A robot joint needs a gear that turns the hollow input sleeve of its reducer at a third of the motor's speed. The motor's pinion has 20 teeth of module 1.5 at 20°, each cut 0.08 mm thinner than nominal, on a centre distance of 60 mm; it brings up to 9.5 N m, and the gear runs at up to 1,380 rpm in grease. From the sleeve's end face, a 42 mm spigot rises 6 mm inside six M4 threads, 10 mm deep on a 52 mm circle, and the room is 100 mm across and 16 mm high; 800 gears are needed a year.

A third of the speed from 20 teeth means 60 teeth, 90 mm on the pitch circle. The tips reach 93 mm, which leaves 3.5 mm all round in the room.

The pinion's peak force is 9.5 / 0.015 = 633 N. On a 12 mm face that gives a contact pressure of about 730 MPa between the teeth, too much for long life in soft steel. I therefore use 16MnCr5, hobbed, case hardened and ground. Tooth bending is only about 633 / (12 × 1.5 × 0.42) = 84 MPa. The 12 mm face also leaves 4 mm of the room's height free.

The 42 mm bore centres the gear on the spigot and keeps the sleeve's passage open. Six M4 screws hold it. Their heads sink 4.5 mm, so nothing stands proud, and 7.5 mm of steel remains under them. A seat for each head, 8.5 mm across, would leave only 26 − 4.25 − 21 = 0.75 mm of wall to the bore; case hardened from both sides, it would be brittle almost right through, and could crack and drop splinters among the teeth. One turned recess, 61 mm across and 4.5 mm deep, therefore takes all six heads. The 7.5 mm of bore under it still covers the whole 6 mm spigot. The teeth are cut 0.08 mm thinner than nominal, like the pinion's, to give running play.

The part in build123d (millimetres):

```python
"""Centre gear."""

import math
from collections import namedtuple
from build123d import *

LEAD_IN, NOTCH_L = 0.5, 16
PITCH = {3: 0.5, 4: 0.7, 5: 0.8, 6: 1, 8: 1.25, 10: 1.5, 12: 1.75, 16: 2}
CLEAR = {3: 3.4, 4: 4.5, 5: 5.5, 6: 6.6, 8: 9, 10: 11, 12: 13.5, 16: 18}
CAP_HEAD = {3: (5.5, 2.5), 4: (7, 3), 5: (8.5, 4), 6: (10, 5), 8: (13, 6), 10: (16, 8), 12: (18, 10), 16: (24, 14)}  # ISO 4762: head, key
SLEEVE_CIRCLE = 52
SLEEVE_PILOT = 42
MODULE = 1.5
WHEEL_TEETH = 60
BACKLASH = 0.08
WHEEL_FACE = 12
WAYS = {"+X": ((1, 0, 0), (0, 1, 0)), "-X": ((-1, 0, 0), (0, -1, 0)), "+Y": ((0, 1, 0), (-1, 0, 0)),
        "-Y": ((0, -1, 0), (1, 0, 0)), "+Z": ((0, 0, 1), (1, 0, 0)), "-Z": ((0, 0, -1), (1, 0, 0))}
Cut = namedtuple("Cut", "kind face spots size depth above", defaults=(0,))


def facing(way, x=0, y=0, z=0):
    """The plane through a point that looks along an axis."""
    return Plane((x, y, z), x_dir=WAYS[way][1], z_dir=WAYS[way][0])


def polar(radius, angle, about=(0, 0)):
    return about[0] + radius * math.cos(math.radians(angle)), about[1] + radius * math.sin(math.radians(angle))


def ring(diameter, count, about=(0, 0)):
    """A bolt circle that straddles the x axis."""
    return [polar(diameter / 2, (k + 0.5) * 360 / count, about) for k in range(count)]


def corners(width, height):
    return [(a * width / 2, b * height / 2) for a, b in ((1, 1), (-1, 1), (-1, -1), (1, -1))]


def rounded(points):
    """A face within corners (x, y) or (x, y, radius)."""
    with BuildSketch() as sketch:
        with BuildLine():
            Polyline([p[:2] for p in points], close=True)
        make_face()
        for x, y, radius in (p for p in points if len(p) == 3):
            fillet(sketch.vertices().sort_by_distance((x, y, 0))[0], radius)
    return sketch.face()


def banded(circles, inset=0):
    """The face that a band round circles (x, y, radius), listed anticlockwise, encloses."""
    circles = [(x, y, r - inset) for x, y, r in circles]
    pairs = list(zip(circles, circles[1:] + circles[:1]))
    normals = [math.degrees(math.atan2(b[1] - a[1], b[0] - a[0]) - math.acos((a[2] - b[2]) / math.dist(a[:2], b[:2]))) for a, b in pairs]
    edges = []
    for k, (a, b) in enumerate(pairs):
        start, end = normals[k - 1], normals[k]
        edges.append(Edge.make_three_point_arc(polar(a[2], start, a), polar(a[2], start + (end - start) % 360 / 2, a), polar(a[2], end, a)))
        edges.append(Edge.make_line(polar(a[2], end, a), polar(b[2], end, b)))
    return Face(Wire(edges))


def oblong(width, height, radius, about=(0, 0)):
    """Corner circles of a rounded rectangle."""
    return [(about[0] + x, about[1] + y, radius) for x, y in corners(width - 2 * radius, height - 2 * radius)]


def turned(profile, plane=Plane.XY):
    """A body of revolution about the plane's normal, from corners (radius, height) or (radius, height, fillet)."""
    with BuildPart() as solid:
        revolve(plane.location * (Plane.XZ * rounded(profile)), Axis(plane.origin, plane.z_dir))
    return solid.part


def tap_drill(size, depth):
    """Diameter and depth of the core hole under a thread."""
    return round(size - PITCH[size], 1), depth + 2 * PITCH[size]


def machine(cuts):
    """Sinks the listed features into the part that is being built."""
    for cut in cuts:
        if cut.kind == "notch":
            for x, y, angle in cut.spots:
                slot = banded([(x, y, cut.size / 2), (*polar(NOTCH_L, angle, (x, y)), cut.size / 2)])
                add(Solid.extrude(cut.face * slot, cut.face.z_dir * cut.above), mode=Mode.SUBTRACT)
            continue
        with Locations(cut.face.offset(cut.above)), Locations(*cut.spots):
            if cut.kind == "window":
                add(Solid.extrude(banded(oblong(*(*cut.size, 10)[:3])), (0, 0, -cut.depth - cut.above)), mode=Mode.SUBTRACT)
                continue
            r, floor = cut.size / 2, -cut.depth - cut.above
            mouth = [(r + LEAD_IN, 0), (r, -LEAD_IN)] if cut.kind == "seat" else [(r, 0)]
            core, deep = tap_drill(cut.size, -floor) if cut.kind == "tap" else (0, 0)
            end = {"tap": [(core / 2, floor), (core / 2, -deep), (0, -deep)], "blind": [(0, floor - 0.6 * r)],
                   "ream": [(r - 0.1, floor), (r - 0.1, floor - 1), (0, floor - 1 - 0.36 * r)]}.get(cut.kind, [(0, floor)])
            add(turned([(0, 0), *mouth, (r, floor), *end]), mode=Mode.SUBTRACT)


def screw_holes(face, spots, size, through, sunk=0, above=0):
    """Clearance holes, with seats for the heads sunk under the face if asked for."""
    seats = [Cut("drill", face, spots, CAP_HEAD[size][0] + 1.5, sunk, above)] if sunk or above else []
    return [*(c._replace(kind="pocket") for c in seats), Cut("drill", face.offset(-sunk), spots, CLEAR[size], through - sunk)]


def spur_outline(teeth):
    """Involute teeth, 20 degrees; one tooth lies on +x."""
    pitch = MODULE * teeth / 2
    base, tip, root = pitch * math.cos(math.radians(20)), pitch + MODULE, pitch - 1.25 * MODULE

    def involute(r):
        return math.tan(a := math.acos(min(base / r, 1))) - a

    def flank(r, side, turn):
        return polar(r, turn + side * math.degrees((math.pi * MODULE / 2 - BACKLASH) / 2 / pitch + involute(pitch) - involute(r)))

    start, edges = max(base, root), []
    for turn in (360 * k / teeth for k in range(teeth)):
        for side in (-1, 1):
            edges.append(Edge.make_three_point_arc(*(flank(r, side, turn) for r in (start, pitch, tip))))
            edges += [Edge.make_line(flank(root, side, turn), flank(start, side, turn))] if start > root else []
        edges.append(Edge.make_three_point_arc(flank(tip, -1, turn), polar(tip, turn), flank(tip, 1, turn)))
        edges.append(Edge.make_line(flank(root, 1, turn), flank(root, -1, turn + 360 / teeth)))
    return Face(Wire(edges))


WHEEL_SCREWS = ring(SLEEVE_CIRCLE, 6)
HEAD_RECESS = (61, 4.5)  # diameter and depth; one for all six heads, as single seats would leave a thin, brittle wall to the bore


def centre_gear_cuts():
    top, sunk = facing("+Z", z=WHEEL_FACE), HEAD_RECESS[1]
    return [Cut("pocket", top, [(0, 0)], *HEAD_RECESS), *screw_holes(top.offset(-sunk), WHEEL_SCREWS, 4, WHEEL_FACE - sunk)]


with BuildPart() as gear:
    extrude(spur_outline(WHEEL_TEETH), WHEEL_FACE, dir=(0, 0, 1))
    Hole(SLEEVE_PILOT / 2)
    machine(centre_gear_cuts())

result = gear.part
```
